In a wound motor stator, each slot holds one side of two neighbouring coils, which may belong to different phases at up to 400 V. The slot must be shut toward the rotor, and the two coils kept apart.

Distances are from the motor's axis, along the slot's middle line:
- The slot's film lining has two sloping lips. Their inner faces run from 35.6 mm, at 1.4 mm off the middle line, to 36.8 mm, at 4.3 mm off it.
- The lining's floor is at 51.4 mm.
- The coils lie 1 mm apart. Their innermost corners are at 37.1 mm, 4.4 mm off the middle line.
- The stack is 90 mm long, and the coil heads stand about 11.5 mm past each end.

The piece slides in from one end after winding and is then soaked in resin. The winding may reach 150 °C. Twelve go into each motor, 14,400 a year.

One T-shaped strip does both jobs. Its head shuts the slot, and its web parts the coils.

The head is 7.2 mm wide and slopes underneath like the lining's lips, so it rests on them and can't fall toward the rotor. Its top corners pass about 0.1 mm under the coils. The web is 0.8 mm thick in the 1 mm gap and reaches out to 51.2 mm, just short of the lining's floor.

The strip is 112 mm long. It stands 11 mm past the stack at each end, so it still parts the coils where they turn into their heads.

The section is the same all along, so the piece is sawn from an extruded profile and needs no mould. PPS with 40% glass fibre keeps its shape at 150 °C, and is stiff enough for a web this thin to be pushed in.

The part in build123d (millimetres):

```python
"""Slot wedge."""

import math
from build123d import *

SLOTS = 12
SHEET_T = 0.35
SHEETS = 257
STACK_L = SHEETS * SHEET_T
TOOTH_W, TOOTH_FROM, TOOTH_TO, TIP_R, SLOT_MOUTH, SLOT_ROUND = 10, 36.5, 50, 35.2, 2.6, 0.65
LINER_T = 0.25
LINER_LIP = 3.3
LINER_PLAY = 0.1  # it slides in past the sheets' burrs; the resin fills the gap
LINING = LINER_PLAY + LINER_T
WEDGE_W, WEDGE_TO, WEDGE_WEB, WEDGE_WEB_TO, WEDGE_OVER = 7.2, 37.25, 0.8, 51.2, 11  # its head shuts the slot, and its web parts the two coils up to their heads


def tan(degrees):
    return math.tan(math.radians(degrees))


def polar(radius, angle):
    return radius * math.cos(math.radians(angle)), radius * math.sin(math.radians(angle))


def turned(point, angle):
    (c, s), (x, y) = polar(1, angle), point[:2]
    return (c * x - s * y, s * x + c * y, *point[2:])


def outline(points, plane=Plane.XY):
    """A closed outline through (x, y), or (x, y, radius) where the corner is rounded."""
    with BuildSketch(plane) as sketch:
        Polygon(*[p[:2] for p in points], align=None)
        for radius in {p[2] for p in points if len(p) > 2}:
            corners = [p[:2] for p in points if p[2:] == (radius,)]
            fillet([v for v in sketch.vertices() if any(math.dist((v.X, v.Y), c) < 1e-4 for c in corners)], radius)
    return sketch.sketch


HALF_SLOT = 180 / SLOTS
TIP_END = turned((TIP_R, SLOT_MOUTH / 2), -HALF_SLOT)
TIP_ANGLE = math.degrees(math.atan2(-TIP_END[1] - TOOTH_W / 2, TOOTH_FROM - TIP_END[0]))
WEDGE_L = STACK_L + 2 * WEDGE_OVER


def liner_points(inset):
    """One face of the liner: the slot's wall, moved in by inset."""
    flank, radius, (along, across) = -TOOTH_W / 2 - inset, SLOT_ROUND - inset, turned((-LINER_LIP, -inset), TIP_ANGLE)
    corners = [(TOOTH_FROM + along, across - TOOTH_W / 2), (TOOTH_FROM + inset * tan(TIP_ANGLE / 2), flank, radius), (TOOTH_TO - inset, flank, radius)]
    half = [turned(p, HALF_SLOT) for p in corners]
    return [*[(x, -y, *r) for x, y, *r in half], ((TOOTH_TO - inset) / math.cos(math.radians(HALF_SLOT)), 0, radius), *half[::-1]]


def wedge_points():
    """A T, whose head lies on the liner's lips."""
    (x0, y0), (x1, y1, _) = liner_points(LINING)[:-3:-1]
    half = [(x0, y0), (x0 + (x1 - x0) * (WEDGE_W / 2 - y0) / (y1 - y0), WEDGE_W / 2), (WEDGE_TO, WEDGE_W / 2), (WEDGE_TO, WEDGE_WEB / 2), (WEDGE_WEB_TO, WEDGE_WEB / 2)]
    return [*[(x, -y) for x, y in half], *half[::-1]]


with BuildPart() as wedge:
    extrude(outline(wedge_points()), amount=WEDGE_L, dir=(0, 0, 1))

result = wedge.part
```
